This plate closes the end of a sliding table away from the motor and supports the tail of its ball screw in a shielded 6200 bearing, 30 across and 9 wide, which starts at the plate's inner face and must be free to move outward as the 416 mm between the screw's bearings warms by some 30 K; the screw's journal reaches 12 in. Measured from the screw axis, the 150 mm wide base has M8 threads at 0 and ±60, 37 below, and 3 mm dowels standing 4 proud at ±71.25, 48.25 below; the machine bed is 52 below, and tools pass 35.5 above. A runaway carriage can hit it with 5,100 N, 26.5 above the axis, in a dusty workshop, and 500 plates are needed a year.

Warming lengthens the screw by 416 × 11.5e-6 × 30 = 0.14 mm. The bearing seat is 10 deep for a 9 mm bearing, so the outer ring can slide 1 mm before it meets the shoulder. Beyond the shoulder a 25 mm window runs through the plate, and the journal ends 3 mm inside the outer face.

The plate is 15 thick in 6061-T6. A runaway carriage bends it at the M8 screws with 5,100 × 63.5 = 324 N m, about 80 MPa with the three counterbores taken off. Its top is 32 above the axis, 3.5 under passing tools, and its lower edge stays 0.5 off the bed.

One reamed hole locates it on the first dowel, and a slot 3.02 wide takes the second, so small errors in their spacing don't bind. Both are cut in one set-up with the bearing seat, which keeps the bearing on the screw's line.

The part in FreeCAD (millimetres):

```python
"""Far plate."""

import math
import FreeCAD as App
import Part
from FreeCAD import Vector

CLEARANCE = {3: 3.4, 5: 5.5, 6: 6.6, 8: 9.0}
COUNTERBORE = {3: 6.0, 5: 9.0, 6: 11.0, 8: 14.0}
DRILL_ANGLE = 140
EDGE = 0.5  # chamfer on outer edges, and lead-in of seats
MOUTH = 0.3  # chamfer on the mouths of holes
DOWEL_DRILL, DOWEL_REAM, DOWEL_SLIP = {3: 2.8, 6: 5.8}, {3: 2.99, 6: 5.98}, {3: 3.02, 6: 6.03}
DOWEL_IN, REAM_ROOM = 6, 0.5
BASE_W = 150
BASE_H = 30
CELL = 30
CORE_Z = BASE_H / 2
END_SCREW_X = (-2 * CELL, 0, 2 * CELL)
PLATE_DOWEL, DOWEL_X, DOWEL_Z = 3, 71.25, 3.75  # they put the end plates' bores on the screw axis
AXIS_Z = 52
PLATE_T, PLATE_R = 15, 1.5
FAR_PLATE_H = 84
PLATE_LIFT = 0.5  # the table stands on its base alone
END_SCREW_SINK = 8.5
PLATE_DOWEL_DEPTH, DOWEL_SLOT_L = 5, 4  # a reamed hole locates each plate, and a slot of the same width clocks it
FAR_BEARING = (10, 30, 9)  # 6200: bore, outside, width
FAR_SEAT_DEPTH, FAR_WINDOW = 10, 25  # the outer ring is free to slide as the screw warms
SIDES = (-1, 1)
PLATE_SCREWS = [(x, CORE_Z - AXIS_Z) for x in END_SCREW_X]
PLATE_DOWELS = [(side * DOWEL_X, DOWEL_Z - AXIS_Z) for side in SIDES]


def point_length(d):
    return d / 2 / math.tan(math.radians(DRILL_ANGLE / 2))


def turned(*points):
    """A solid of revolution about z from its (radius, z) outline."""
    outline = [Vector(r, 0, z) for r, z in points]
    face = Part.Face(Part.makePolygon(outline + outline[:1]))
    return face.revolve(Vector(0, 0, 0), Vector(0, 0, 1), 360)


def blind_hole(d, depth, drill, drill_depth):
    """The room of a tapped or reamed hole under z = 0, with its chamfer and the drill's point."""
    return turned((0, 0), (d / 2 + MOUTH, 0), (d / 2, -MOUTH), (d / 2, -depth), (drill / 2, -depth),
                  (drill / 2, -drill_depth), (0, -drill_depth - point_length(drill)))


def dowel_hole(size, fit=DOWEL_REAM, depth=DOWEL_IN):
    return blind_hole(fit[size], depth, DOWEL_DRILL[size], depth + REAM_ROOM)


def screw_hole(size, sink, through):
    """The room of a counterbored hole for a socket screw, under z = 0."""
    bore, hole = COUNTERBORE[size] / 2, CLEARANCE[size] / 2
    return turned((0, 0), (bore + MOUTH, 0), (bore, -MOUTH), (bore, -sink), (hole, -sink), (hole, -through), (0, -through))


def bearing_hole(radius, depth):
    """The room of a round hole with a lead-in, under z = 0."""
    return turned((0, 0), (radius + EDGE, 0), (radius, -EDGE), (radius, -depth), (0, -depth))


def upturned(shape):
    """The room of a hole that enters the inner face, above z = 0."""
    return shape.rotated(Vector(0, 0, 0), Vector(1, 0, 0), 180)


def end_rims(part):
    """All edges in the two end faces along z."""
    return [e for e in part.Edges
            if abs(e.CenterOfMass.z) < 1e-4 or abs(e.CenterOfMass.z - PLATE_T) < 1e-4]


def plate_blank(height):
    """An end plate seen from outside, about the screw axis."""
    box = Part.makeBox(BASE_W, height - PLATE_LIFT, PLATE_T, Vector(-BASE_W / 2, PLATE_LIFT - AXIS_Z, 0))
    corners = [e for e in box.Edges if abs(e.CenterOfMass.z - PLATE_T / 2) < 1e-4]
    return box.makeFillet(PLATE_R, corners)


def dowel_slot_outline():
    x, y = PLATE_DOWELS[1]
    r = DOWEL_SLIP[PLATE_DOWEL] / 2
    end = DOWEL_SLOT_L / 2
    c = end - r
    a, b = Vector(x - c, y - r, 0), Vector(x + c, y - r, 0)
    d, e = Vector(x + c, y + r, 0), Vector(x - c, y + r, 0)
    return Part.Face(Part.Wire([
        Part.LineSegment(a, b).toShape(),
        Part.Arc(b, Vector(x + end, y, 0), d).toShape(),
        Part.LineSegment(d, e).toShape(),
        Part.Arc(e, Vector(x - end, y, 0), a).toShape(),
    ]))


def end_plate(height):
    """The blank of either end plate: inner face on z = 0, with the hole and the slot for the dowels."""
    plate = plate_blank(height)
    plate = plate.makeChamfer(EDGE, end_rims(plate))
    plate = plate.cut(dowel_slot_outline().extrude(Vector(0, 0, PLATE_DOWEL_DEPTH)))
    slot_centre = Vector(*PLATE_DOWELS[1], 0)
    slot_mouth = [e for e in plate.Edges if e.CenterOfMass.distanceToPoint(slot_centre) < DOWEL_SLOT_L / 2
                  and abs(e.CenterOfMass.z) < 1e-4]
    plate = plate.makeChamfer(MOUTH, slot_mouth)
    hole = upturned(dowel_hole(PLATE_DOWEL, DOWEL_SLIP, PLATE_DOWEL_DEPTH))
    return plate.cut(hole.translated(Vector(*PLATE_DOWELS[0], 0)))


seat, window = FAR_BEARING[1] / 2, FAR_WINDOW / 2
plate = end_plate(FAR_PLATE_H)
plate = plate.cut(upturned(bearing_hole(seat, FAR_SEAT_DEPTH)))  # H7 seat of the 6200
plate = plate.cut(bearing_hole(window, PLATE_T).translated(Vector(0, 0, PLATE_T)))
for x, y in PLATE_SCREWS:
    plate = plate.cut(screw_hole(8, END_SCREW_SINK, PLATE_T).translated(Vector(x, y, PLATE_T)))

result = plate
Part.show(result)
```
